Two flat copper rings distribute 66.6 V inside the drone's hub, and they need supports that hold them off the aluminium floor. The rings are concentric, in one plane, 2 mm thick and 25 mm wide, with mean radii of 104.5 and 139.5 mm. At each of four places, each ring has a 4.5 mm hole on its mean radius for an M4 x 10 screw from above. The floor is 3 mm thick and has one 4.5 mm hole there, at 122 mm radius, for an M4 screw from below.

Fittings on and beside the rings reach up to 8 mm below them and must not touch the floor. The rings with all that is mounted on them weigh about 1.2 kg, and plugs are pushed into them by hand. The hub is dry inside but vibrates. We need 160 supports a year, and no metal may join a ring to the floor.

The support is an insulator first, so it is a solid block of phenolic laminate, milled from plate and tapped. Laminate takes threads directly, with no metal insert near the live rings.

It is 64 x 16 x 12 mm. The length covers both rings, which span 60 mm, with 2 mm at each end. The height leaves 4 mm between the lowest fittings and the floor.

Three M4 threads run through it in a row, 17.5 mm apart. The outer two take the rings' screws, which engage 8 mm, twice their diameter. The middle one takes the floor's screw. At M4 x 14, that screw enters 11 mm and ends 1 mm below the top, in the 10 mm gap between the rings, so it touches neither. The corners are rounded to 3 mm because sharp ones chip easily in laminate; the cutter could leave either.

CAD program (OpenSCAD, mm):

```openscad
// Bar support. The origin is on the floor, 122 mm from the rings' centre; x points outward and z up.

$fn = 96;

eps = 0.01;

MINUS_R = 104.5;
PLUS_R = 139.5;
SUPPORT = [64, 16, 12];
SUPPORT_R = (MINUS_R + PLUS_R) / 2;

SUPPORT_THREADS = [for (r = [MINUS_R, SUPPORT_R, PLUS_R]) [r - SUPPORT_R, 0]];


module pierce(d, thickness, points) {
    for (p = points)
        translate([p[0], p[1], -eps])
            cylinder(d = d, h = thickness + 2 * eps);
}


module rectangle_rounded(size, r) {
    offset(r = r)
        square([size[0] - 2 * r, size[1] - 2 * r], center = true);
}


module bar_support() {
    difference() {
        linear_extrude(height = SUPPORT[2])
            rectangle_rounded([SUPPORT[0], SUPPORT[1]], 3);
        pierce(4, SUPPORT[2], SUPPORT_THREADS);
    }
}


bar_support();
```
